- Closes the open back of the elbow drive on a running robot's arm, on the side that faces the body.
- Datum: the drive's back face, z = 0; plus runs along the drive toward its output.
- Drive: Ø54, with a circuit board and plugs inside the open back. Wires need 3 mm of room behind the face.
- Threads: M2.5 on Ø49.5; those at 45° and 225° are free for this part.
- Cable exit: a notch 14 wide in the drive's rim at 0°. Wires pass from it into the arm.
- Arm skin: a Ø60 barrel round the drive, starting at z = 7.9.
- Trunk: about 18 mm behind the drive's back when the arm hangs. The arm brushes past it at every stride.
- Light knocks only. 100 a year.

Since the arm swings close to the trunk, the cap stands only 5.5 mm behind the drive, and its edge is bevelled and rounded so that it slides off whatever it touches. Inside a 2 mm end wall that leaves 3.5 mm for the wires.

A skirt of Ø60 continues the arm's barrel and ends at z = 7.5, 0.4 mm short of it. The skirt fits round the Ø54 drive with 0.3 mm a side. The two screws have only 0.2 mm a side in their 2.9 mm holes, so it is they that centre the cap as well as hold it on; 0.2 mm off centre does no harm to a cover. They sit in 5.1 mm wells with 2 mm of floor, which brings their heads about flush with the bevel.

The cap's inner face, from Ø40.5 outward, rests on the drive's rim. A 14 mm slot in the skirt lines up with the drive's notch and lets the cable into the arm.

It is sintered in PA12 and painted. Turning would suit the outside, but wells and slot would then need a second machine; the printer makes them in the same run.

The model, in build123d:

```python
"""Elbow cap."""

import math
from dataclasses import dataclass
from build123d import *

UPPER_ARM = 210
LEFT = 1
WALL = 2  # printed covers
ELBOW_D = 60
ELBOW_INNER = -34
ELBOW_CAP_Y = -21
POST_FLOOR = 2
CAP_HEAD = {2: 3.8, 2.5: 4.5, 3: 5.5, 4: 7, 5: 8.5, 6: 10}  # ISO 4762


@dataclass(frozen=True)
class Module:
    """A hollow joint module: Z runs from its open back to its output flange, and the cable notch lies at +X."""
    name: str
    family: str  # modules of one family share gears, bearing housing, flange and driver
    d: float
    pcd: float  # of tie and mounting screws
    screw: float
    ties: tuple
    mounts: tuple
    ears: tuple  # of the driver board
    bay: float  # room for plugs behind the board
    stator: tuple  # outside, air gap, rotor bore
    stack: float
    winding: float  # length over the end turns
    shield: float  # wall between motor and gears
    rotor_bearing: tuple  # bore, outside, width
    gears: tuple  # sun, ring, length
    faces: tuple  # tooth width of the first and the output stage
    bearing: tuple  # crossed rollers: bore, outside, width
    flange_d: float
    out_pcd: float
    out_screw: float
    outs: tuple
    tube: float
    magnet: tuple  # the output encoder's ring: outside, thickness
    torque: tuple  # motor: rated, peak, N m
    rpm: float
    grams: tuple  # stator, rotor, gear set, crossed rollers
    dowels: tuple = (105, 255)  # take the housing's torque, at the ring gear and at the link
    foot: tuple = ()  # mounting flange at the back: diameter, screw circle, thickness
    nose: float = 1  # height of the front pilot
    fins: tuple = ()  # where the cooling grooves in the housing start

    board = property(lambda m: m.bay + BOARD)
    motor = property(lambda m: m.board + ENCODER_GAP)
    stack_z = property(lambda m: m.motor + (m.winding - m.stack) / 2)
    hub_z = property(lambda m: m.motor + MAGNET)
    web = property(lambda m: m.motor + m.magnet[1] + MAGNET_GAP)
    boss = property(lambda m: m.web + HUB_WEB + 1)
    face = property(lambda m: m.motor + m.winding + 0.5 + m.shield)
    first_stage = property(lambda m: (m.face + SUN_COLLAR, m.face + SUN_COLLAR + m.faces[0]))
    output_stage = property(lambda m: (m.first_stage[1] + STAGE_GAP, m.first_stage[1] + STAGE_GAP + m.faces[1]))
    bearing_z = property(lambda m: m.face + m.gears[2])
    front = property(lambda m: m.bearing_z + m.bearing[2] + LIP)
    length = property(lambda m: m.front + FLANGE - LIP)
    gear_pilot = property(lambda m: m.pcd - 2 * m.screw - 0.5)
    pilot = property(lambda m: m.flange_d + 6)
    out_pilot = property(lambda m: m.tube + 3)
    mount_pcd = property(lambda m: m.foot[1] if m.foot else m.pcd)
    phases = property(lambda m: ring_of((m.stator[0] + m.stator[1]) / 2, PHASE_ANGLES))
    bridge = property(lambda m: (both(GAP_PAD[0] / 2), [m.phases[1][1] + y for y in both(GAP_PAD[1] / 2)]))  # the driver's power stage
    sensor_pins = property(lambda m: ring_of((m.stator[0] + m.stator[1]) / 2, SENSOR_ANGLES))
    key = property(lambda m: ring_of(m.stator[0] - STATOR_KEY[0] + 2 * STATOR_KEY[1], [m.ears[0] + KEY_ANGLE]))
    shoulders = property(lambda m: [(m.bearing[0] + m.bearing[1] + way * m.bearing[2]) / 2 for way in (-1, 1)])
    tube_bore = property(lambda m: m.tube - 2 * TUBE_WALL)
    ratio = property(lambda m: (1 + m.gears[1] / m.gears[0]) ** 2)  # two like planetary stages


BOARD = 1.6
ENCODER_GAP = 2
MAGNET = 1.5
HUB_WEB = 3
LIP = 1.5
FLANGE = 3
TUBE_WALL = 0.4
NOTCH = 14
PHASE_ANGLES = (-26, -40, -54)
SENSOR_ANGLES = (-7, -14)
STATOR_KEY, KEY_ANGLE = (4.4, 0.9, 4), -18  # a half-round rib clocks the stator's pins to the driver: diameter, height, length
SUN_COLLAR = 0.6
STAGE_GAP = 1.9
MAGNET_GAP = 0.4
GAP_PAD = (26, 19, 1.5)
ARM_MODULE = Module("Small", "Arm", 54, 49.5, 2.5, (0, 90, 180, 270), (45, 135, 225, 315), (90, 270), 6.4, (45, 32, 24), 13, 20, 1.5,
                    (10, 15, 4), (10.5, 42, 11), (2, 4), (30, 41, 5), 34, 21, 4, (60, 180, 300), 7, (14, 2.5), (0.33, 1.05), 4800, (82, 38, 115, 20), dowels=(157.5, 202.5))
ELBOW_RING_Y = (21, 26)
X, Y, Z = Vector(1, 0, 0), Vector(0, 1, 0), Vector(0, 0, 1)
CUT = Mode.SUBTRACT
FAR = 500


def across(axis, at):
    """The sketch plane square to an axis; its coordinates are the two other axes, in the order x, y, z."""
    return {"x": Plane.YZ.offset(at), "y": Plane.XZ.offset(-at), "z": Plane.XY.offset(at)}[axis]


def polygon(corners, grow=0):
    """A sketch through corners (u, v) or (u, v, radius)."""
    with BuildSketch() as sketch:
        with BuildLine():
            Polyline(*[c[:2] for c in corners], close=True)
        make_face()
        for u, v, radius in (c for c in corners if len(c) > 2):
            fillet(sketch.vertices().sort_by_distance((u, v, 0))[0], radius)
        if grow:
            offset(amount=grow, kind=Kind.INTERSECTION)
    face = sketch.face()
    return face if face.normal_at().Z > 0 else -face


def oblong(u, v, radius=0):
    """A rectangle over the spans u and v."""
    size = abs(u[1] - u[0]), abs(v[1] - v[0])
    with BuildSketch() as sketch:
        with Locations((sum(u) / 2, sum(v) / 2)):
            RectangleRounded(*size, radius) if radius else Rectangle(*size)
    return sketch.sketch


def both(half):
    return -half, half


def ring_of(pcd, angles):
    return [(pcd / 2 * math.cos(math.radians(a)), pcd / 2 * math.sin(math.radians(a))) for a in angles]


def pad(axis, span, sketch, mode=Mode.ADD, at=Location()):
    """Extrudes a sketch over a span along an axis."""
    way = (at * Pos({"x": X, "y": Y, "z": Z}[axis])).position - at.position
    return extrude(at * (across(axis, min(span)) * sketch), abs(span[1] - span[0]), dir=way, mode=mode)


def turned(profile, mode=Mode.ADD, at=Location()):
    """Revolves a profile of (diameter, z) or (diameter, z, radius) about Z."""
    return revolve(at * (Plane.XZ * polygon([(d / 2, *rest) for d, *rest in profile])), Axis.Z.located(at), mode=mode)


def seat(at, axis, x_way=None, side=LEFT):
    """A place whose Z points along axis; on the right side, its mirror image."""
    flip = lambda v: Vector(Vector(v).X, side * Vector(v).Y, Vector(v).Z)
    x_way = x_way or (Y if abs(Vector(axis).X) > 0.9 else X)
    return Location(Plane(flip(at), flip(x_way), flip(axis)))


def spots(centres, z=0, at=Location(), flip=False):
    """Places for holes and screws on a plane; Z points out of each hole's mouth."""
    return [at * Pos(x, y, z) * Rot(180 * flip, 0, 0) for x, y in centres]


def bore(places, d, depth, above=0, mode=CUT):
    with Locations(*[place * Pos(0, 0, above) for place in places]):
        Cylinder(d / 2, depth + above, align=(Align.CENTER, Align.CENTER, Align.MAX), mode=mode)


def raised(places, by):
    return [place * Pos(0, 0, by) for place in places]


ELBOW_AT = seat((0, ELBOW_RING_Y[0] - ARM_MODULE.front, -UPPER_ARM), Y, Z)


def cap_posts(m):
    return spots(ring_of(m.pcd, m.mounts[::2]), flip=True)


def module_cap(m, d, span):
    """A bevelled cap that closes a module's back, drawn in the module's frame."""
    face, rim = span
    with BuildPart() as cap:
        turned([(0, face), (d + 1.6 * face, face, 2), (d, 0.2 * face, 2), (d, rim), (m.d + 0.6, rim), (m.d + 0.6, 0), (m.pcd - 9, 0), (m.pcd - 9, face + WALL), (0, face + WALL)])
        pad("z", (0, rim), oblong((0, FAR), both(NOTCH / 2)), CUT)
        bore(raised(cap_posts(m), POST_FLOOR), CAP_HEAD[m.screw] + 0.6, 0, -face)
        bore(cap_posts(m), m.screw + 0.4, 0, POST_FLOOR)
    return cap.part


def make_elbow_cap():
    return module_cap(ARM_MODULE, ELBOW_D, [y - ELBOW_AT.position.Y for y in (ELBOW_INNER, ELBOW_CAP_Y)])


result = make_elbow_cap(*())
```
